We need the housing that hangs under the slide of a belt-driven handling axis and encloses its pulley and two rollers. Depths run down from the joint with the slide; x runs along the beam and y away from it, both from the pulley's axis.

- Slide: M6 screws reach 10.5 mm down at x ±112.5, y −30.5 and x ±51, y 38. Two 6 mm dowels stand out 8 mm at x ±109, y −39.5.
- Pulley: lower bearing 6009, 84 to 100 deep, up to 1.8 kN radial. Its outer ring must slide onto shims.
- Rollers: 84 mm across, 3 to 79 deep, at x ±68.6, y −9.5. Their axles enter from below; 22.9 mm collars, 78 to 88 deep, bring 1.7 kN each.
- Motor: face 108 deep, 80 mm spigot, M8 at x ±37.5, y −33 and 26; 33 N m.
- Belt: 75 mm wide, enters from the beam, whose side is at y −48.5.

Room: x ±210, y to 78, depth 131. Cardboard dust, −10 to 60 °C. 1,000 a year.

Pulley and rollers are each held half by the slide and half by this part, so the bores must line up across the joint. I mill it from 6061-T6 and finish joint face, dowel holes, bearing seat and axle holes in one set-up. Most of the block becomes chips; a casting is the alternative to price. One dowel hole is a short slot, so that dowel sets only the angle.

The wall follows the rollers, 5 mm thick and 1 mm clear of them, and is open toward the beam for the belt. The floor is 8 mm: 1,700 N / (22.9 × 6.7 mm) = 11 MPa under an axle collar, chamfers left out. That is too thin for a 16 mm bearing, so a boss 96 mm long adds 20 mm under the pulley and carries the motor face.

The bearing seat is 75.03 mm. At −10 °C aluminium shrinks 75 × 0.000011 × 30 = 0.025 mm more than steel, so the ring still slides. A 70 mm lip carries the shims. Blind 30 mm holes lighten both ends.

The model, in CadQuery:

```python
"""Drive housing.

Here y runs from the beam's middle and z up from the beam's underside:
the pulley's axis lies at y = 93.5 and the joint with the slide at z = 88.
"""

import math
import cadquery as cq

PITCH = {3: 0.5, 5: 0.8, 6: 1, 8: 1.25}
TAP_DRILL = {3: 2.5, 5: 4.2, 6: 5, 8: 6.8}
EDGE = 0.5  # broken edges and lead-ins
REAM_STOCK = 0.2  # on the diameter
BELT_PITCH = 5
BELT_Z = 47
BELT_BACK = 1.17
PULLEY_TEETH = 32
FEED = PULLEY_TEETH * BELT_PITCH
PITCH_R = FEED / (2 * math.pi)
PULLEY_Y = 93.5
ROLLER_D, ROLLER_Y = 84, 84
BEND_R = ROLLER_D / 2 + BELT_BACK
ROLLER_X = PITCH_R + BEND_R  # the belt wraps half the pulley
SLIDE_W = 96
DECK_L, DECK_TOP, DECK_CORNER_Y, DECK_SLOPE, DECK_CROWN_R = 307, 114, 114, 17, 320
CORNER_R = 2
DECK_Z = 88  # joint with the slide
MOTOR_HOLES = [(side * 37.5, y) for side in (-1, 1) for y in (60.5, 119.5)]  # M8
MOTOR_RECESS_D, MOTOR_RECESS_DEEP, MOTOR_THREAD, BEARING_LIP_D = 80, 3, 16, 70
HOUSING_SCREWS = [(side * x, y) for side in (-1, 1) for x, y in ((112.5, 63), (51, 131.5))]
HOUSING_THREAD = 14
DOWELS, DOWEL_D, DOWEL_L, DOWEL_IN, DOWEL_PLAY = [(side * 109, 54) for side in (-1, 1)], 6, 20, 12, 0.02
DOWEL_ROOM, DOWEL_FLOAT = DOWEL_L - DOWEL_IN + 1, 1  # in the housing
HOUSING_CORNER_Y, HOUSING_SLOPE = 90, 25
HOUSING_Z, HOUSING_FLOOR, HOUSING_WALL = 0, 8, 5
HOUSING_BOSS_L, HOUSING_BOSS_Z = 96, 2 * BELT_Z - DECK_TOP  # motor face
HOUSING_MOUTH, CAVITY_R, CAVITY_CUSP_R = 200, ROLLER_D / 2 + 1, 6
HOUSING_R = 26  # inside corners clear a 50 mm cutter
LIGHTENING_D, LIGHTENING_HOLES = 30, [(side * 133.5, 69) for side in (-1, 1)]
TEETH_W = 77
FLANGE_L = 4.5
BEARING_6009 = (45, 54.6, 75, 16, 8.7)  # bore, inner ring, outside, width, ball
PULLEY_BEARING_Z = TEETH_W / 2 + FLANGE_L  # their inner faces, from the belt's middle
BEARING_LIP_Z = BELT_Z + PULLEY_BEARING_Z + BEARING_6009[3]
SHIM_T = 1
END_FLOAT = 0.2
SHIM_Z = 2 * BELT_Z - BEARING_LIP_Z - END_FLOAT - SHIM_T
SLIDING_SEAT_D = BEARING_6009[2] + 0.03  # housing seat 6009, F6: the ring still slides at -10 C
SPACER_D = 23
SIDES = (-1, 1)


def seat(face, places, d, depth):
    """A fitting bore with a lead-in."""
    lead_in = cq.Solid.makeCone(d / 2 + EDGE, d / 2, EDGE, cq.Vector(0, 0, 0), cq.Vector(0, 0, -1))
    return (
        face.pushPoints(places)
        .hole(d, depth)
        .pushPoints(places)
        .cutEach(lambda loc: lead_in.moved(loc), True)
    )


def tapped(face, places, size, depth):
    """A blind thread, with its core hole three pitches deeper."""
    return face.pushPoints(places).cboreHole(TAP_DRILL[size], size, depth, depth + 3 * PITCH[size])


ROLLERS = [(side * ROLLER_X, ROLLER_Y) for side in SIDES]
PULLEY = [(0, PULLEY_Y)]

# A bar along the beam, a bulge round each roller, and a slope from each bulge to the middle
bulge, slope = CAVITY_R + HOUSING_WALL, math.radians(HOUSING_SLOPE)
x, y = ROLLER_X + bulge * math.sin(slope), ROLLER_Y + bulge * math.cos(slope)
peak = y + x * math.tan(slope)

# The inside corner between bar and bulge
rise = HOUSING_CORNER_Y + HOUSING_R - ROLLER_Y
run = math.sqrt((bulge + HOUSING_R) ** 2 - rise**2)
corner_x = ROLLER_X + run
share = bulge / (bulge + HOUSING_R)
meet_x, meet_y = ROLLER_X + run * share, ROLLER_Y + rise * share

end = DECK_L / 2
housing = (
    cq.Workplane("XY", origin=(0, 0, HOUSING_Z))
    .moveTo(-end, SLIDE_W / 2)
    .lineTo(end, SLIDE_W / 2)
    .lineTo(end, HOUSING_CORNER_Y - CORNER_R)
    .tangentArcPoint((end - CORNER_R, HOUSING_CORNER_Y), relative=False)
    .lineTo(corner_x, HOUSING_CORNER_Y)
    .tangentArcPoint((meet_x, meet_y), relative=False)
    .tangentArcPoint((x, y), relative=False)
    .lineTo(0, peak)
    .lineTo(-x, y)
    .tangentArcPoint((-meet_x, meet_y), relative=False)
    .tangentArcPoint((-corner_x, HOUSING_CORNER_Y), relative=False)
    .lineTo(-end + CORNER_R, HOUSING_CORNER_Y)
    .tangentArcPoint((-end, HOUSING_CORNER_Y - CORNER_R), relative=False)
    .close()
    .extrude(DECK_Z - HOUSING_Z)
)
boss = cq.Workplane("XY", origin=(0, SLIDE_W / 2, HOUSING_BOSS_Z)).box(
    HOUSING_BOSS_L, peak - SLIDE_W / 2, HOUSING_Z - HOUSING_BOSS_Z, centered=(True, False, False)
)

# Its ends and its crown are flush with the slide's deck, which lies over it
deck_slope = math.radians(DECK_SLOPE)
crown_y = DECK_CORNER_Y + DECK_L / 2 * math.tan(deck_slope) - DECK_CROWN_R / math.cos(deck_slope)
crown = (
    cq.Workplane("XY", origin=(0, crown_y, HOUSING_BOSS_Z))
    .circle(DECK_CROWN_R)
    .extrude(DECK_Z - HOUSING_BOSS_Z)
)
housing = housing.union(boss).intersect(crown)

# Room for pulley and rollers, open toward the beam
cavity_plan = (
    cq.Sketch()
    .push(ROLLERS + PULLEY)
    .circle(CAVITY_R)
    .reset()
    .push([(0, ROLLER_Y / 2)])
    .rect(HOUSING_MOUTH, ROLLER_Y)
    .reset()
    .clean()
    .vertices(">Y")
    .fillet(CAVITY_CUSP_R)
    .reset()
)
cavity = (
    cq.Workplane("XY", origin=(0, 0, HOUSING_FLOOR))
    .placeSketch(cavity_plan)
    .extrude(DECK_Z - HOUSING_FLOOR)
)
housing = housing.cut(cavity)

joint = cq.Workplane("XY", origin=(0, 0, DECK_Z))
floor = cq.Workplane("XY", origin=(0, 0, HOUSING_FLOOR))
motor_face = cq.Workplane(cq.Plane((0, 0, HOUSING_BOSS_Z), (-1, 0, 0), (0, 0, -1)))

housing = housing.copyWorkplane(joint).pushPoints(LIGHTENING_HOLES).hole(LIGHTENING_D, DECK_Z - HOUSING_FLOOR)

# housing seat 6009, F6
housing = seat(housing.copyWorkplane(floor), PULLEY, SLIDING_SEAT_D, HOUSING_FLOOR - SHIM_Z)
housing = housing.copyWorkplane(floor).pushPoints(PULLEY).hole(BEARING_LIP_D, HOUSING_FLOOR - HOUSING_BOSS_Z)
housing = seat(housing.copyWorkplane(floor), ROLLERS, SPACER_D, HOUSING_FLOOR - HOUSING_Z)

housing = tapped(housing.copyWorkplane(joint), HOUSING_SCREWS, 6, HOUSING_THREAD)

# A blind pin hole; the drill goes 1 deeper than the reamer
housing = seat(housing.copyWorkplane(joint), DOWELS[:1], DOWEL_D + DOWEL_PLAY, DOWEL_ROOM)
housing = housing.copyWorkplane(joint).pushPoints(DOWELS[:1]).hole(DOWEL_D - REAM_STOCK, DOWEL_ROOM + 1)

# the second dowel only sets the angle
housing = (
    housing.copyWorkplane(joint)
    .pushPoints(DOWELS[1:])
    .slot2D(DOWEL_FLOAT + DOWEL_D + DOWEL_PLAY, DOWEL_D + DOWEL_PLAY)
    .cutBlind(-DOWEL_ROOM)
)

housing = seat(housing.copyWorkplane(motor_face), PULLEY, MOTOR_RECESS_D, MOTOR_RECESS_DEEP)
housing = tapped(housing.copyWorkplane(motor_face), MOTOR_HOLES, 8, MOTOR_THREAD)

result = housing
```
